Please design the rear cover of an IP65 servo motor. It shields the encoder and carries the feedback connector on top. Zero is the rear shield's face; plus is rearward.

- Shield: a 69.9 mm spigot, 5 high, with threaded lugs level with its end. Four M4 screws on a 61 circle at 45° reach the inside; each has a bonded seal 7 across and 1 thick. A 1 mm flat gasket is to be squeezed to 0.8.
- Encoder: 48 across, ending at 25. Fifteen thin wires leave its rear face and run half round behind it in a loose bundle. A push-in cap in its middle ends at 31 and sits 5 deep; it must not be able to work out.
- Connector: centred at 20.5, facing up, 32 square flange, 22 mm tail, solder cups 8 below the flange, four M2.5 screws 26 apart. Its 2 mm rubber gasket has 5.2 holes at the screws and wants 15 % squeeze. Its shell must be earthed.

Room: 60 long, 55 either side of the axis. We build 20,000 a year.

A closed shell with a connector seat and long screw posts suits die casting in A380. A slide forms the connector's hole and bosses; only seats, screw holes and threads are machined.

The drum is 75.4 across, ends at 38 and has 3.2 walls, which leaves about 10 mm round the encoder, but under 2 at the four screw posts. The wires therefore run behind it: the drum's floor is at 34.8, 9.8 behind the encoder and only 3.8 behind its cap. The cap sits 5 deep, so it stays captive.

Four posts land on the shield's lugs at 5 while the rim stops at 0.8. Metal therefore sets the gasket's squeeze, however hard the screws are tightened. Each screw hole is sunk 5 and faced: 1 for the bonded seal, 4 for the head.

A block 38.6 wide carries the connector; its top face lies 44.5 above the axis. Four bare bosses, 5 across and 1.7 high, stop the flange. They squeeze the 2 mm gasket by 15 % and earth the shell. The wall below is 6.5 thick, so the M2.5 holes end blind with about 1 mm left and no water passes them.

CAD program (CadQuery, mm):

```python
"""Encoder cover."""

import math
import cadquery as cq

FRAME = 110
STOCK = 0.5  # left on cast faces that are machined
DRAFT, CORE_DRAFT = 1, 2  # degrees, outside and on cores
CLEAR = {2.2: 2.4, 2.5: 2.9, 3: 3.4, 4: 4.5, 5: 5.5}  # clearance holes
PITCH = {2.5: 0.45, 3: 0.5, 4: 0.7, 5: 0.8, 6: 1}
FLANGE_THICK = 12
HOUSING_LONG = 123
HOUSING_END_AT = FLANGE_THICK + HOUSING_LONG
REAR_THICK = 5
COVER_AT = HOUSING_END_AT + REAR_THICK
COVER_SPIGOT_D = 70
COVER_SPIGOT_LONG = 5
COVER_SCREW_CIRCLE = 61
COVER_D, COVER_LONG, COVER_EDGE = 75.4, 38, 1
SEAT_WIDE, SEAT_HIGH = 38.6, 44.5
COVER_WALL, SEAT_WALL, COVER_POST_D, COVER_SUNK, COVER_BORE = 3.2, 6.5, 9.5, 5, 7.4
COVER_CORED_D, COVER_CORES_MEET = 5.3, 25  # the screw holes as cast
COVER_GAP = 0.8
FEEDBACK_AT = 160.5
PLATE_HOLES = 26
TAIL_HOLE_D = 24
PLATE_THREAD_DEEP = 5.7  # blind, so that no water passes the gasket
STOP_D = 5
STOP_HIGH = 1.7


def polar(radius, angle):
    return radius * math.cos(math.radians(angle)), radius * math.sin(math.radians(angle))


def circle_of(diameter, count, start=0):
    return [polar(diameter / 2, start + 360 * k / count) for k in range(count)]


def slope(height, angle=DRAFT):
    return height * math.tan(math.radians(angle))


def turned(points):
    return cq.Workplane("XZ").polyline(points).close().revolve(360, (0, 0, 0), (0, 1, 0))


def drilled_depth(thread, deep):
    return deep + 2.5 * PITCH[thread]


def tapped(thread, deep):
    """A blind tapped hole from z = 0 down: the thread, the drilled run-out and the drill's point."""
    core, floor = (thread - PITCH[thread]) / 2, -drilled_depth(thread, deep)
    return turned([(0, 0), (thread / 2, 0), (thread / 2, -deep), (core, -deep), (core, floor), (0, floor - slope(core, 20))])


COVER_SCREWS = circle_of(COVER_SCREW_CIRCLE, 4, 45)
PLATE_SCREWS = [(x * PLATE_HOLES / 2, y * PLATE_HOLES / 2) for x, y in ((1, 1), (-1, 1), (-1, -1), (1, -1))]
OVER = FRAME  # a radius that lies outside every piece
COVER_RIM_CAST, COVER_POST_CAST = COVER_GAP - STOCK, COVER_SPIGOT_LONG - STOCK
COVER_SEAT_CUT = [
    (COVER_SPIGOT_D / 2 + 0.3, COVER_GAP), (COVER_SPIGOT_D / 2, COVER_GAP + 0.3), (COVER_SPIGOT_D / 2, COVER_SPIGOT_LONG)]
ON_SEAT = cq.Plane(origin=(0, SEAT_HIGH, FEEDBACK_AT - COVER_AT), xDir=(1, 0, 0), normal=(0, 1, 0))


def keyhole(inset, top):
    """The cover's outline: a drum, and on it the block that carries the receptacle."""
    return (
        cq.Sketch()
        .circle(COVER_D / 2 - inset)
        .push([(0, top / 2)])
        .rect(SEAT_WIDE - 2 * inset, top)
        .reset()
        .clean()
    )


def cover_room():
    mouth = (
        keyhole(COVER_WALL, SEAT_HIGH - SEAT_WALL + 0.2)
        .vertices()
        .filter(lambda v: v.Center().y > 1)
        .fillet(1.8)
    )
    room = (  # with four posts for the screws
        keyhole(COVER_WALL + 0.2, SEAT_HIGH - SEAT_WALL)
        .push(COVER_SCREWS)
        .circle(COVER_POST_D / 2, mode="s")
        .push(circle_of(COVER_SCREW_CIRCLE + COVER_POST_D, 4, 45))
        .rect(COVER_POST_D, COVER_POST_D, angle=45, mode="s")
        .reset()
        .clean()
        .vertices()
        .filter(lambda v: abs(v.Center().y) > 1 and math.hypot(v.Center().x, v.Center().y) > COVER_SPIGOT_D / 2 - 1)
        .fillet(2)
    )
    core = (
        cq.Workplane("XY", origin=(0, 0, COVER_POST_CAST))
        .placeSketch(room)
        .extrude(COVER_LONG - COVER_WALL - COVER_POST_CAST, taper=1.5)
        .faces(">Z")
        .edges()
        .fillet(1)
    )
    return core.union(
        cq.Workplane("XY", origin=(0, 0, COVER_RIM_CAST))
        .placeSketch(mouth)
        .extrude(COVER_POST_CAST - COVER_RIM_CAST, taper=1.5)
    )


def cover_casting():
    outline = (
        keyhole(0, SEAT_HIGH + STOCK + slope(COVER_LONG))
        .vertices()
        .filter(lambda v: 1 < v.Center().y < SEAT_HIGH)
        .fillet(1)
    )
    cored = (
        cq.Workplane("XY", origin=(0, 0, COVER_POST_CAST))
        .pushPoints(COVER_SCREWS)
        .circle(COVER_CORED_D / 2)
        .extrude(COVER_CORES_MEET - COVER_POST_CAST, taper=1.5)
    )
    tail_hole = (
        cq.Workplane("XZ", origin=(0, SEAT_HIGH + 2, FEEDBACK_AT - COVER_AT))
        .circle(TAIL_HOLE_D / 2)
        .extrude(2 + 2 * SEAT_WALL, taper=CORE_DRAFT)
    )
    return (
        cq.Workplane("XY", origin=(0, 0, COVER_RIM_CAST))
        .placeSketch(outline)
        .extrude(COVER_LONG - COVER_RIM_CAST, taper=DRAFT)
        .faces(">Z")
        .edges()
        .fillet(COVER_EDGE)
        .cut(cover_room())
        .cut(cored)
        .cut(tail_hole)
    )


cover = cover_casting().cut(
    turned([(0, 0), (OVER, 0), (OVER, COVER_GAP), *COVER_SEAT_CUT, (0, COVER_SPIGOT_LONG)])
)

# the receptacle's seat, with four threaded bosses under its flange
thread = tapped(2.5, PLATE_THREAD_DEEP).val()
threads = (
    cq.Workplane(ON_SEAT)
    .workplane(offset=STOP_HIGH)
    .pushPoints(PLATE_SCREWS)
    .eachpoint(lambda loc: thread.moved(loc), True)
)
cover = (
    cover.cut(cq.Workplane(ON_SEAT).box(FRAME, FRAME, 5, centered=(True, True, False)))
    .union(cq.Workplane(ON_SEAT).pushPoints(PLATE_SCREWS).circle(STOP_D / 2).extrude(STOP_HIGH))
    .cut(threads)
)

# faced and drilled, so that the bonded seals' lips have a land
cover = (
    cover.copyWorkplane(cq.Workplane("XY", origin=(0, 0, COVER_LONG)))
    .pushPoints(COVER_SCREWS)
    .cboreHole(CLEAR[4], COVER_BORE, COVER_SUNK)
)

result = cover
```
